In a water-driven toy arm, a 6 mL syringe stands nozzle down in a rocking shelf, 28 x 41.6 mm and 3 mm thick. The barrel, 14.6 mm across, passes through a 17.8 mm hole and ends flush with the shelf's underside. Below that come a hub, 5 mm across and 3 mm long, and a 7.5 mm nozzle cone that a tube needs in full. Design the part that takes the barrel's downward thrust, up to 16 N in use and 46 N at worst, into the shelf. It should stay within the shelf's 28 mm width. One goes in each of 20,000 arms a year, and it may get wet.

The barrel's end face is the only strong surface to push on at this end, since the cone belongs to the tube. A disc glued under the shelf closes the hole and catches that face.

At 3 mm, plywood is exactly as thick as the hub is long, so the whole cone stays free below. The 5.1 mm hole fits round the hub, with a 0.3 mm lead-in on the barrel's side.

Thrust tries to peel the disc off the shelf, so the glue area sets the diameter. At 26 mm it overlaps the 17.8 mm hole by 4.1 mm all round, which gives 282 mm². At 46 N the glue then sees 0.16 MPa, little for wood glue. The disc also stays 1 mm inside each long edge of the shelf. It is round, so the builder can't fit it at a wrong angle, and it routes from the same sheet as other flat pieces.

The model, in FreeCAD:

```python
"""Barrel seat. Glued under the rocker, it takes the lift barrel's thrust and leaves the whole cone to the tube"""

import FreeCAD as App
import Part
from FreeCAD import Vector

PLY = 3
LEAD = 0.3  # lead-in at the mouth of the hub's hole
GLUED = 0.1
HUB_D = 5
SEAT_D = 26

hole_r = (HUB_D + GLUED) / 2

seat = Part.makeCylinder(SEAT_D / 2, PLY)
hole = Part.makeCylinder(hole_r, PLY)
lead_in = Part.makeCone(hole_r, hole_r + LEAD, LEAD, Vector(0, 0, PLY - LEAD))

result = seat.cut(hole).cut(lead_in)
Part.show(result)
```
